A medical C-arm stand turns on bolted crossed-roller bearings. This gear sits under the bearing's outer ring, and a motor's pinion drives round it.

Heights are from the gear's seating face.
- Seat: either a recess of 230 diameter, 2 deep, in a steel plate, or a spacer with a spigot of 189.96 diameter, 4 high.
- Bearing: outside diameter 240, seated at 22. It has no spigot, so the gear must centre it. At that face its inner ring is 177.4 across and must turn free.
- Screws: twelve M8 on a 217 circle, the first at 15°, pass through bearing and gear.
- Pinion: module 3, 18 teeth, 20° pressure angle, 165 centre distance, face from 3 to 22.
- Ratio: about 5:1.
- Peak torque at the gear: 890 N m, both ways, with little play.
- Needed: 180 a year.

The centre distance gives 2 x 165/3 − 18 = 92 teeth, a ratio of 5.1. Peak tooth force is 890/0.138 = 6.4 kN. On 19 mm of face that bends the teeth at about 260 MPa, so I take 42CrMo4, hobbed, then hardened and tempered.

Hardening moves the ring, so foot, bore and bearing seat are ground last. The foot is 229.96 across for the recess, and the 190 bore fits the spigot, so one gear suits both seats. The bore also clears the bearing's inner ring by 6 a side.

On top, a rim 3 high and 240.04 inside centres the bearing. Its outside, 254, stays below the tooth roots at 268.5, so the hob runs clear. The teeth start 1 above the plate's face, so they never rub on it. They are cut 0.12 thin for backlash. Twelve 9 mm holes pass the screws.

The model, in CadQuery:

```python
"""Ring gear. Its seating face lies at z = -2, so the brief's heights are 2 more than z."""

import math
import cadquery as cq

CLEARANCE = {3: 3.4, 3.5: 3.9, 4: 4.5, 5: 5.5, 6: 6.6, 8: 9, 10: 11, 12: 13.5}
RING_OD = 240
RING_OUTER_PCD = 217
MODULE = 3
GEAR_TEETH = 92
GEAR_WIDTH = 20
GEAR_BORE = 190
BACKLASH = 0.12
FIT = 0.04
RECESS = 2
REGISTER = 3
FOOT_D = 230


def polar(radius, angle):
    return radius * math.cos(math.radians(angle)), radius * math.sin(math.radians(angle))


def involute(teeth):
    """The outline of a spur gear, with a tooth on +x."""
    pitch, pressure = MODULE * teeth / 2, math.radians(20)
    base, root, tip = pitch * math.cos(pressure), pitch - 1.25 * MODULE, pitch + MODULE
    flank = (2 * pitch + root + tip) / 4

    def half(r):
        roll = math.acos(min(base / r, 1))
        return math.degrees((math.pi * MODULE / 2 - BACKLASH) / (2 * pitch) + math.tan(pressure) - pressure - math.tan(roll) + roll)

    profile = cq.Workplane("XY").moveTo(*polar(root, -half(root)))
    for k in range(teeth):
        middle = k * 360 / teeth
        if k:
            profile = profile.lineTo(*polar(root, middle - half(root)))
        profile = (
            profile.threePointArc(polar(flank, middle - half(flank)), polar(tip, middle - half(tip)))
            .lineTo(*polar(tip, middle + half(tip)))
            .threePointArc(polar(flank, middle + half(flank)), polar(root, middle + half(root)))
        )
    return profile.close()


SEAT_R = (FOOT_D - FIT) / 2
RIM_R = (RING_OD + FIT) / 2
GEAR_TIP = MODULE * (GEAR_TEETH + 2) / 2
RIM_OUTSIDE = 127


def gear_blank():
    """Its foot stands in the plate's seat or on the spacer's spigot, and its rim centres the bearing."""
    r, foot, rim, edge = GEAR_BORE / 2, REGISTER - RECESS, GEAR_WIDTH + REGISTER, 0.5
    outside = GEAR_TIP + 0.01  # just clear of the tooth tips
    points = [
        (r, edge - RECESS),
        (r + edge, -RECESS),
        (SEAT_R - edge, -RECESS),
        (SEAT_R, edge - RECESS),
        (SEAT_R, foot),
        (outside - 1, foot),
        (outside, foot + 1),
        (outside, GEAR_WIDTH - 1),
        (outside - 1, GEAR_WIDTH),
        (RIM_OUTSIDE, GEAR_WIDTH),
        (RIM_OUTSIDE, rim - edge),
        (RIM_OUTSIDE - edge, rim),
        (RIM_R + edge, rim),
        (RIM_R, rim - edge),
        (RIM_R, GEAR_WIDTH),
        (r + edge, GEAR_WIDTH),
        (r, GEAR_WIDTH - edge),
    ]
    return cq.Workplane("XZ").polyline(points).close().revolve(360, (0, 0, 0), (0, 1, 0))


# Clearance holes
holes = (
    cq.Workplane("XY")
    .polarArray(RING_OUTER_PCD / 2, 15, 360, 12)
    .circle(CLEARANCE[8] / 2)
    .extrude(2 * GEAR_WIDTH, both=True)
)

result = (
    involute(GEAR_TEETH)
    .extrude(2 * GEAR_WIDTH, both=True)
    .intersect(gear_blank())
    .cut(holes)
)
```
